Two equal discs meet face to face in a vacuum interrupter. They carry 630 A when closed and draw the arc when they part.

- Duty: 10,000 operations; break 25 kA; hold a 63 kA peak without welding together, pressed by 2,400 N.
- Open gap 11 mm, which must hold 75 kV impulse.
- Each disc sits on a cup with a flat rim, 56 mm outside and 42 mm inside. Six slots cross the rim, 60 degrees apart, the first at -21 degrees, with mouths 3 mm wide.
- In the cup's middle a strut, 24 mm across, ends 1 mm below the rim. It must support the disc against the closing blow.
- The cup sends an alternating magnetic field along the axis, through the disc. The disc should weaken it as little as possible.
- Vacuum, after brazing heat.
- 12,000 a year.

Pure copper would carry the current but weld under a 63 kA peak. Chromium resists welding and arc wear, and copper between its grains conducts. The two hardly mix in a melt, so the disc is pressed from powder and sintered under vacuum, then turned and slotted.

The alternating field drives eddy currents round a whole disc, and these oppose it. Six radial slots, 2 mm wide, cut their path. They lie over the mouths of the cup's slots, so the disc doesn't bridge the coil there.

The slots stop 14 mm from the axis. That leaves a solid middle of 28 mm, more than the strut's 24 mm, so the blow lands on whole metal.

The disc is 56 mm across like the rim, and 4 mm thick. A step on its back, 41.95 mm across and 1 mm deep, centres it in the cup and rests on the strut. The front rim has a 2 mm radius, because 75 kV over 11 mm is already 6.8 kV/mm on average, and a sharp edge would raise it further.

The model, in build123d:

```python
"""Contact."""

from build123d import *

RUN = 0.05  # off the step's diameter, so that it enters the cup
CONTACT_D = 56
CONTACT_T = 4
CONTACT_SPIGOT, CONTACT_SLOT_W, CONTACT_SLOT_ROOT, CONTACT_SLOT_ANGLE = 1, 2, 15, -21
COIL_CUP_WALL = 7
COIL_SLOTS = 6
COIL_CUP_BORE = CONTACT_D - 2 * COIL_CUP_WALL
UP = (Align.CENTER, Align.CENTER, Align.MIN)
DOWN = (Align.CENTER, Align.CENTER, Align.MAX)

with BuildPart() as contact:
    Cylinder(CONTACT_D / 2, CONTACT_T, align=UP)
    fillet(contact.edges().sort_by(Axis.Z)[-1], 2)
    Cylinder((COIL_CUP_BORE - RUN) / 2, CONTACT_SPIGOT, align=DOWN)
    with BuildSketch():  # slots against eddy currents, over those of the cup
        with PolarLocations(CONTACT_D / 2, COIL_SLOTS, CONTACT_SLOT_ANGLE):
            SlotCenterToCenter(CONTACT_D - 2 * CONTACT_SLOT_ROOT, CONTACT_SLOT_W)
    extrude(amount=CONTACT_T, both=True, mode=Mode.SUBTRACT)

result = contact.part
```
